Design the holder for a felt wheel that oils a robot's rack as the carriage travels. One per robot, 600 a year.

- Datums: the end face of the carriage plate, the plate's underside, and the wheel's axis. The plate is aluminium, 15 mm thick.
- The wheel's axis is upright, 10 mm out from the end face. The wheel is 43 mm across and 15 mm thick, with its top 11.2 mm below the plate's underside. It turns freely on a shoulder screw with an M6 thread 11 mm long, entered from below.
- Oil comes from a grease-gun type nipple, M6, and must reach the felt without a pipe. The nipple has to be reachable with the hood on.
- The hood's outer face stands 3.5 mm out from the end face. Seen from outside, the hood leaves an opening from 27.6 mm left of the axis to 15.4 mm right of it, up to 15 mm above the plate's underside.
- The wheel turns at up to 960 rpm with slight drag.

One small block has to hold the axle, pass the oil and bolt to the plate's edge. It is milled from 6061 plate, 40 x 20 x 24 mm, with two rounded upper corners.

The block is 20 mm deep, so the axle's thread, 10 mm out from the plate, runs up through its middle. The underside sits 0.2 mm above the felt. The M6 axle thread is blind and 12.5 mm deep, enough for the screw's 11 mm.

The nipple's thread goes right through from top to bottom, 10 mm beside the axle. That is well inside the wheel's 21 mm radius, so oil drops straight onto the felt with no drilled cross channel. About 4 mm of metal stays between the two threads.

Two M4 screws, 29 mm apart, go through into the plate's end face, with their heads sunk 4.5 mm. The top ends 13 mm above the plate's underside, inside the hood's opening. The nipple stands on it with its axis 6.5 mm in front of the hood, so the gun needs a mouthpiece no more than 13 mm across; a common 15 mm coupler would press against the hood.

The part in CadQuery (millimetres):

```python
"""Oiler block."""

from math import pi
import cadquery as cq

PITCH = {3: 0.5, 4: 0.7, 5: 0.8, 6: 1, 8: 1.25, 10: 1, 12: 1.75, 14: 1.5, 16: 1.5, 20: 1.5}
CLEARANCE = {3: 3.4, 4: 4.5, 5: 5.5, 6: 6.6, 8: 9}
COUNTERBORE = {3: 6.5, 4: 8, 5: 9.5, 6: 11, 8: 14}
MODULE = 1.5
RACK_PITCH = 5
RACK_HIGH = 20
PITCH_LINE = RACK_HIGH - MODULE
FELT_TEETH = 25
TRAVERSE_RACK_X = 1.5
FELT_Y = -276.5
PLATE_H = 28
PLATE_Y = (-266.5, 76.5)
OILER, OILER_X, OILER_H = (40, 20, 24), -43, 17


def both(size):
    return (-size / 2, size / 2)


def pitch_radius(teeth):
    return teeth * RACK_PITCH / (2 * pi)


def tapped_blind(screw, depth, origin):
    """A blind one is drilled a little deeper, and ends in the drill's point."""
    core = screw - PITCH[screw]  # The diameter that is drilled.
    run_out = 3 * PITCH[screw]  # How far a blind hole is drilled past its thread.
    return (
        cq.Workplane("XY", origin=origin)
        .polyline([
            (0, 0),
            (screw / 2, 0),
            (screw / 2, depth),
            (core / 2, depth),
            (core / 2, depth + run_out),
            (0, depth + run_out + 0.3 * core),
        ])
        .close()
        .revolve(360, (0, 0), (0, 1))
    )


felt_wheel_x = TRAVERSE_RACK_X - PITCH_LINE - pitch_radius(FELT_TEETH)
OILER_HOLES = [(x, PLATE_H + 6 - OILER_H) for x in both(29)]
AXLE_THREAD = (round(felt_wheel_x - OILER_X, 2), 0, PLATE_Y[0] - FELT_Y)
NIPPLE_THREAD = (-4, OILER[2], OILER[1] / 2)


def make_oiler_block():
    """Carries the felt wheel that oils the rack; oil runs from the nipple straight down onto the felt.
    Drawn with y up, z out from the plate's end face, and x to the right seen from outside; y = 0 is the block's underside, 11 mm below the plate's."""
    wide, deep, high = OILER
    nipple = cq.Workplane("XZ", origin=NIPPLE_THREAD).circle(6 / 2).extrude(high)
    return (
        cq.Workplane("XY")
        .box(wide, high, deep, centered=(True, False, False))
        .edges("|Z and >Y")
        .fillet(6)
        .faces(">Z")
        .workplane(origin=(0, 0, deep))
        .pushPoints(OILER_HOLES)
        .cboreHole(CLEARANCE[4], COUNTERBORE[4], 4.5)
        .cut(tapped_blind(6, 12.5, AXLE_THREAD))
        .cut(nipple)
    )


result = make_oiler_block()
```
